This is the beam of a small belt conveyor that moves 40 g plastic parts. The belt slides on it, and everything else hangs from it.

- Two 40 mm rollers stand 455 mm apart; the belt is 40 mm wide. The bed lies between them, level with their tops and clear of the returning belt.
- M4 fixings, measured along the bed from its middle, with left and right as seen looking toward the plus end:
  - both sides, at the height of the rollers' axes, for the roller plates: ±171.5 and ±187.5
  - left side, 2.5 mm above the axes, for legs: 84.5, 100.5, -114.5, -130.5; for actuators: 29.5, 57.5, -46.5, -74.5
  - right side, 2.5 mm above the axes, for sensors: 82.5 and 119.5
- The motor can pull the belt with 125 N.
- The roller plates stand 45 mm apart.
- 200 a year.

A straight beam with threads in both sides is a length of box section: 45 x 35 mm with 5 mm walls, in aluminium 6063, sawn to 405 mm.

That length leaves 5 mm between each end and its roller. The 45 mm width sets the roller plates apart and gives the 40 mm belt 2.5 mm to wander on each side. At 35 mm high, with its top level with the rollers, the bed clears the returning belt by 5 mm.

The walls are 5 mm so that an M4 gets more than a diameter of thread without nuts, which nobody could reach inside the box. All 18 threads go straight through one wall, 12 on the left and 6 on the right, and are tapped in a jig. Anodising gives the belt a hard face to slide on.

The belt runs onto the bed at the very level of its top, where a square sawn edge would scrape the belt's underside. So the top edge of each end is rounded to 1 mm, before the bed is anodised.

The part in CadQuery (millimetres):

```python
"""Conveyor bed. The origin is its middle, 2.5 mm above the rollers' axes; y runs toward the plus end and z up."""

import cadquery as cq


def both(size):
    return -size, size


BELT_Z = 883
BELT_Y = (-240, -695)
ROLLER_D = 40
BED_W, BED_H, BED_WALL, BED_SHORT = 45, 35, 5, 25
BED_EDGE = 1  # radius at each end of the top, where the belt runs on
CHEEK_SLOTS = (40, 56)
LEG_PITCH = 16
LEG_Y = (-375, -590)
GATE_Y = (-424, -528)
GATE_BOLT = 14
SENSOR_Y = (-348, -385)
BOLT_D = 4

BED_Z, BED_Y, BED_L = BELT_Z + (ROLLER_D - BED_H) / 2, sum(BELT_Y) / 2, BELT_Y[0] - BELT_Y[1] - 2 * BED_SHORT
CHEEK_BOLTS_Y = [end + way * s for end, way in zip(BELT_Y, (-1, 1)) for s in CHEEK_SLOTS]
CHEEK_HOLES = [(y - BED_Y, BELT_Z - BED_Z) for y in CHEEK_BOLTS_Y]
FRONT_HOLES = [
    *CHEEK_HOLES,
    *((y - BED_Y + d, 0) for y in LEG_Y for d in both(LEG_PITCH / 2)),
    *((y - BED_Y + d, 0) for y in GATE_Y for d in both(GATE_BOLT)),
]
REAR_HOLES = [*CHEEK_HOLES, *((y - BED_Y, 0) for y in SENSOR_Y)]


def make_conveyor_bed():
    bed = (
        cq.Workplane("XY")
        .box(BED_W, BED_L, BED_H)
        .cut(cq.Workplane("XY").box(BED_W - 2 * BED_WALL, BED_L, BED_H - 2 * BED_WALL))
        .faces(">Z")
        .edges("|X")
        .fillet(BED_EDGE)
    )
    front = (
        cq.Workplane("YZ", origin=(-BED_W / 2, 0, 0))
        .pushPoints(FRONT_HOLES)
        .circle(BOLT_D / 2)
        .extrude(BED_WALL)
    )
    rear = (
        cq.Workplane("YZ", origin=(BED_W / 2, 0, 0))
        .pushPoints(REAR_HOLES)
        .circle(BOLT_D / 2)
        .extrude(-BED_WALL)
    )
    return bed.cut(front).cut(rear)


result = make_conveyor_bed()
```
